In a wire stripper, moving blades pass fixed ones with 0.05 mm of play. Machined parts add up to an error of about 0.2 either way, so the fitter needs a packing piece to set the play.

- It lies between the back wall of a pocket and the first fixed blade, and is clamped flat with the blade stack.
- Each moving blade passes behind its fixed one, on the side toward that wall, so a thicker piece gives more play.
- The pocket is 36.03 wide and open above and below.
- Two M3 screws pass through the stack, 14 each side of the middle.
- The blade's full-width part reaches from 6 below the screws to 6.5 above them. Nothing may stand out beyond it, because cut scraps fall past.
- With all parts at their nominal size, the gap to fill is 0.5.
- Stripping pulls on the stack with up to 20 N.
- 200 are fitted a year.

Thickness is the only size that matters here, and rolled sheet comes within a few hundredths of it. I cut the piece from 0.5 stainless sheet by laser. The same outline in 0.3 to 0.7 covers the 0.2 error both ways. It is needed in steps of 0.05, so that the fitter can pick one that brings the play within 0.025 of the 0.05; steps of 0.1 could leave none. The steps go by micrometer, singly or in pairs, and not by the sheet's nominal thickness: a sheet that is 0.03 off would add to the 0.025 and could leave no play either. Where no sheet has the thickness, two thinner ones make it up, such as 0.25 and 0.3 for 0.55. Stainless steel won't rust between the blades and change the setting.

The outline is 35.6 x 11.6. That leaves 0.4 in the pocket's width, so the shim never wedges, and it ends 0.2 inside the blade's lower edge and 0.7 inside its upper one. Still, it backs nearly the whole blade, which stays flat when clamped. The corners have a radius of 3, and the holes are 3.4 for the M3 screws. The cut edges must be free of burrs: a burr of 0.05 would push the fixed blades away from the moving ones and double the play to 0.1.

CAD program (FreeCAD, mm):

```python
"""Blade shim."""

import FreeCAD as App
import Part
from FreeCAD import Vector

UP = Vector(0, 0, 1)
CLEAR = {3: 3.4, 4: 4.5, 5: 5.5, 6: 6.6, 8: 9, 10: 11, 12: 13.5}


def pair(half, middle=0):
    return (middle - half, middle + half)


BLADE_W = 36
BLADE_BACK = 6
BLADE_HOLES = pair(14)
BLADE_POCKET_R = 3
SHIM_T = 0.5

half = BLADE_W / 2 - 0.2
half_depth = BLADE_BACK - 0.2
holes = BLADE_HOLES
t = SHIM_T

plate = Part.makeBox(2 * half, 2 * half_depth, t, Vector(-half, -half_depth, 0))
corners = [e for e in plate.Edges if abs(e.CenterOfMass.z - t / 2) < 1e-6]
plate = plate.makeFillet(BLADE_POCKET_R, corners)

for x in holes:
    plate = plate.cut(Part.makeCylinder(CLEAR[3] / 2, t, Vector(x, 0, 0), UP))

result = plate
Part.show(result)
```
